This wheel drives the rubber track of a firefighting robot. The belt has a pitch of 83 mm, with drive holes 46 mm long and 36 mm wide; its inner face runs at a radius of 177 mm, its tension cords at 199 mm, and it is 40 mm thick. The gearbox hub offers a 190 mm centring spigot and nine M16 threads on a 236 mm circle. Peak torque is 5,400 N m in both directions, through grit and rubble. Sixty a year are needed.

At the cords' radius the circumference is 2π × 199 = 1,250 mm, which holds 15 pitches of 83 mm, so the wheel has 15 teeth.

It is a flat disc, 25 mm thick, laser-cut from 450 HB wear plate. The hardness comes with the plate, so no heat treatment follows. In the 36 mm wide holes 5.5 mm stays free on each side for the belt to wander. The teeth are 40 mm long at the root, taper to 17 mm, and end at 203 mm radius, inside the belt's thickness; the taper lets them enter and leave the holes.

The pull is 5,400 / 0.199 = 27 kN. If one tooth took it all at the cords, its root would see about 91 MPa.

Only the 190 mm bore needs accuracy, so it is milled after cutting. Three 6.5 mm holes between the bolt holes hold the disc for that. They are too narrow for the laser in 25 mm plate, so they are drilled, with a carbide drill.

The part in CadQuery (millimetres):

```python
"""Sprocket."""

from math import acos, atan2, cos, degrees, dist, hypot, radians, sin
import cadquery as cq

CLEAR = {3: 3.2, 4: 4.5, 5: 5.5, 6: 6.6, 8: 9, 10: 11, 12: 13.5, 16: 17.5}  # clearance holes
FIXTURE_D, FIXTURE_RIM = 6.5, 24  # holes that hold a plate while its pilot bore is milled
SPROCKET, FRONT_IDLER, REAR_IDLER = (350, 577, 177), (-780, 240, 175), (645, 205, 140)
TEETH, SPROCKET_T, TOOTH_TIP_R, HUB_D, HUB_BOLT_R, HUB_BOLTS = 15, 25, 203, 190, 118, 9


def polar(r, angle):
    return r * cos(radians(angle)), r * sin(radians(angle))


def circle_of(r, count, start=0):
    return [polar(r, start + 360 * k / count) for k in range(count)]


def heading(a, b):
    return degrees(atan2(b[1] - a[1], b[0] - a[0]))


def from_axis(edge):
    return hypot(edge.Center().y, edge.Center().z)


BELT_WHEELS = [SPROCKET, FRONT_IDLER, REAR_IDLER]
RUN_NORMALS = [heading(a, b) - degrees(acos((a[2] - b[2]) / dist(a[:2], b[:2]))) for a, b in zip(BELT_WHEELS, BELT_WHEELS[1:] + BELT_WHEELS[:1])]
FIRST_TOOTH = RUN_NORMALS[2] + 10
HUB_HOLES = circle_of(HUB_BOLT_R, HUB_BOLTS, 90)
FIXTURE_HOLES = circle_of(HUB_D / 2 + FIXTURE_RIM, 3, -90)

root = SPROCKET[2] - 0.5
tooth = [(root, -6.5), (TOOTH_TIP_R, -2.4), (TOOTH_TIP_R, 2.4), (root, 6.5)]
rim = [polar(r, FIRST_TOOTH + 360 * k / TEETH + angle) for k in range(TEETH) for r, angle in tooth]

result = (
    cq.Workplane("YZ")
    .polyline(rim)
    .close()
    .extrude(SPROCKET_T / 2, both=True)
    # tooth roots, then tooth tips
    .edges("|X")
    .filter(lambda e: from_axis(e) < root + 1)
    .fillet(8)
    .edges("|X")
    .filter(lambda e: from_axis(e) > TOOTH_TIP_R - 1)
    .fillet(5)
    # hub bore, hub bolts and fixture holes
    .faces(">X")
    .workplane(origin=(0, 0, 0))
    .hole(HUB_D)
    .pushPoints(HUB_HOLES)
    .hole(CLEAR[16])
    .pushPoints(FIXTURE_HOLES)
    .hole(FIXTURE_D)
)
```
